- Job: give a battery pack's nickel strip something to be spot-welded to on a small circuit board. The board's copper is too thin to weld on directly.
- Below: soldered flat to the board, in the same oven pass as the electronic parts. The room is 7 mm along the board's edge by 3 mm inward, solder fillet included.
- Above: one strip, 3 to 5 mm wide and 0.1 to 0.15 mm thick, comes in square to the board's edge. It is welded on after soldering, and the weld must not melt the joint underneath.
- Height: no more than 1.2 mm, like the chips nearby.
- Current: 10 A continuous, 15 A for 5 seconds.
- Handling: picked up by a vacuum nozzle.
- Surroundings: inside a sleeved pack, at up to 45 °C.
- Quantity: 900,000 a year, at the lowest sensible cost.

Weld heat enters from the top while solder holds the underside, so thickness matters most. I choose 0.4 mm, more than twice the thickest strip, to keep the weld away from the solder; a weld test must confirm it.

The length is 6.2 mm, which leaves 0.6 mm on each side of a 5 mm strip. The width is 2.8 mm, which leaves 0.1 mm for a solder fillet along each long side of the 3 mm room.

Solid nickel would weld and solder well but costs more. I use DC01 steel, blanked from strip and nickel-plated afterwards, so that the cut edges are covered too. Tumbling before plating removes the burr, and the plate lies flat in the solder.

The shape is a plain flat blank with 0.7 mm corner radii. It has no holes or bends, so a nozzle can grip it anywhere and either face can go down.

CAD program (CadQuery, mm):

```python
"""Weld plate."""

import cadquery as cq

PLATE_L, PLATE_W, PLATE_T, PLATE_R = 6.2, 2.8, 0.4, 0.7

result = (
    cq.Workplane("XY")
    .rect(PLATE_L, PLATE_W)
    .extrude(PLATE_T)
    .edges("|Z")
    .fillet(PLATE_R)
)
```
